A drone's nose camera tilts from straight down to just past straight up. This part is the front of its housing and carries the pivot. In mm from the pivot axis and the centreline:
- Bearings ø3.12: right cheek from 9.4 to 11.5, left cheek from 10.55 to 11.5.
- On the left, a free wheel with a ø3.1 bore runs against the cheek. A ø6.8 friction washer presses on the housing at 8.8 from the centreline with 2.9 N and must turn it smoothly.
- Camera: barrel ø4.2 on a 5.6 square base 2.2 thick, 4.8 long in all, lens front 10.2 ahead. Its base is inserted from behind.
- Trim ring: ø14.3 × 1.2, seated at 10.2.
- Lens plate: ø12.4 × 1.1, inside the ring on the same seat.
- Stops: ribs 8.5 behind the pivot, reaching up to 8.9 below it, and 9.3 behind, reaching down to 8.9 above it.
- A rear cover closes the housing 2 behind the pivot.
- 200,000 a year.

Pivot, camera seat and stop face are one ABS injection moulding, so the lens stays true to the axis. The mould parts through the two 3 mm trunnions. The right one carries the gate on its tip and ends at 10.95 mm, so the gate's stub stays clear of the pocket's end at 11.5 mm.

The washer pushes the head to the right, where a 4 mm collar bears on the cheek at 9.4 mm. On the left a 7.4 mm disc of wall runs on past the seam. The washer therefore rubs on one unbroken face at every angle.

Walls are 1.05 mm. The 17.6 mm block has bevelled corners and narrows to a round bezel of 17 mm, whose side meets the ribs at both ends of the travel. Inside, a short tube with a 4.3 mm bore holds the barrel, and the camera's base rests on its end. The trim ring drops into a 14.4 mm recess.

A shallow pocket in the floor of this recess makes room for the gate marks of the ring and the plate. It ends 7 mm from the centreline, so that even its corners, at 7.12 mm, stay inside the recess's wall at 7.2 mm. A pocket out to 7.45 mm would cut at least 0.25 mm in under the rim, and the mould could not draw out of it.

CAD program (FreeCAD, mm):

```python
"""Head front. The origin is where the pivot axis crosses the centreline; +x is the drone's left, +y is up and +z is ahead, along the lens."""

import math
import FreeCAD as App
import Part
from FreeCAD import Vector

CASE_WALL = 1.05
DRAFT = 0.7
SLOT_X = 9.4
CAMERA_BASE_H = 2.2
CAMERA_BARREL = 4.2
CAMERA_H = 4.8
HEAD_HALF = 8.8
HEAD_BEVEL = 3.2
HEAD_SEAM = -2
HEAD_SHOULDER = 6.3
HEAD_FACE = 11.3
BEZEL_R = 8.5
RING_OD = 14.3
LENS_SEAT = 10.2
TRUNNION_D = 3
TRUNNION_X = 11.45
COLLAR_D = 4
GATE_ROOM = 0.5  # the right trunnion is so much shorter, for the gate's stub on its tip
CLUTCH_OD = 6.8


def tan(angle):
    return math.tan(math.radians(angle))


def both_sides(points):
    """A closed outline from its +x half."""
    return [*points, *[(-x, y) for x, y in reversed(points)]]


def polygon(points, z):
    """A closed wire through these points at height z."""
    return Part.makePolygon([Vector(x, y, z) for x, y in [*points, points[0]]])


def block(x0, x1, y0, y1, z0, z1):
    return Part.makeBox(x1 - x0, y1 - y0, z1 - z0, Vector(x0, y0, z0))


def peg(d, z0, z1):
    """A boss or hole of diameter d on the lens axis."""
    return Part.makeCylinder(d / 2, z1 - z0, Vector(0, 0, z0))


def along_x(d, x0, x1):
    return Part.makeCylinder(d / 2, x1 - x0, Vector(x0, 0, 0), Vector(1, 0, 0))


def turned(points):
    """An outline (r, z) turned about z."""
    outline = Part.makePolygon([Vector(r, 0, z) for r, z in [*points, points[0]]])
    return Part.Face(outline).revolve(Vector(0, 0, 0), Vector(0, 0, 1), 360)


def octagon(inset):
    half, flat = HEAD_HALF - inset, HEAD_HALF - HEAD_BEVEL - inset * tan(22.5)
    return both_sides([(flat, -half), (half, -flat), (half, flat), (flat, half)])


def head_front_body(inset=0.0):
    rear = Part.Face(polygon(octagon(inset), HEAD_SEAM - inset)).extrude(Vector(0, 0, inset - HEAD_SEAM))
    front = Part.makeLoft([polygon(octagon(inset), 0), polygon(octagon(inset + HEAD_FACE * tan(DRAFT)), HEAD_FACE)], True, True)
    face = [(BEZEL_R - 0.7, HEAD_FACE), (0, HEAD_FACE)] if not inset else [(0, LENS_SEAT - inset)]
    envelope = turned([(0, -4), (12, -4), (12, HEAD_SHOULDER - 1.4 - inset), (BEZEL_R - inset, HEAD_SHOULDER + 2 - inset * 0.4),
                       (BEZEL_R - inset - 0.05, HEAD_FACE - 0.7 if not inset else LENS_SEAT - inset), *face])
    return rear.fuse(front).removeSplitter().common(envelope)


def clutch_seat():
    """The left wall of the front half runs on past the seam, so that the clutch washer bears on one unbroken face."""
    return along_x(CLUTCH_OD + 0.6, HEAD_HALF - CASE_WALL, HEAD_HALF)


trunnions = along_x(TRUNNION_D, GATE_ROOM - TRUNNION_X, TRUNNION_X)
trunnions = trunnions.makeChamfer(0.15, [e for e in trunnions.Edges if isinstance(e.Curve, Part.Circle)])
collar = along_x(COLLAR_D, -SLOT_X, 0).common(block(-10, 10, -3, 3, HEAD_SEAM + 0.05, 3))  # the clutch presses this collar on the right cheek

head = head_front_body().fuse(trunnions).fuse(collar).removeSplitter()
head = head.cut(head_front_body(CASE_WALL))
head = head.fuse(clutch_seat()).removeSplitter()
head = head.fuse(peg(CAMERA_BARREL + 2 * CASE_WALL + 0.1, LENS_SEAT - CAMERA_H + CAMERA_BASE_H, LENS_SEAT - 0.5)).removeSplitter()
head = head.cut(peg(CAMERA_BARREL + 0.1, 0, HEAD_FACE))
head = head.cut(peg(RING_OD + 0.1, LENS_SEAT, HEAD_FACE + 1))
head = head.cut(block(3.5, RING_OD / 2 - 0.15, -1.3, 1.3, LENS_SEAT - 0.15, LENS_SEAT + 0.15))  # room for the gate marks of ring and plate, clear of the recess's wall

result = head.removeSplitter()
Part.show(result)
```
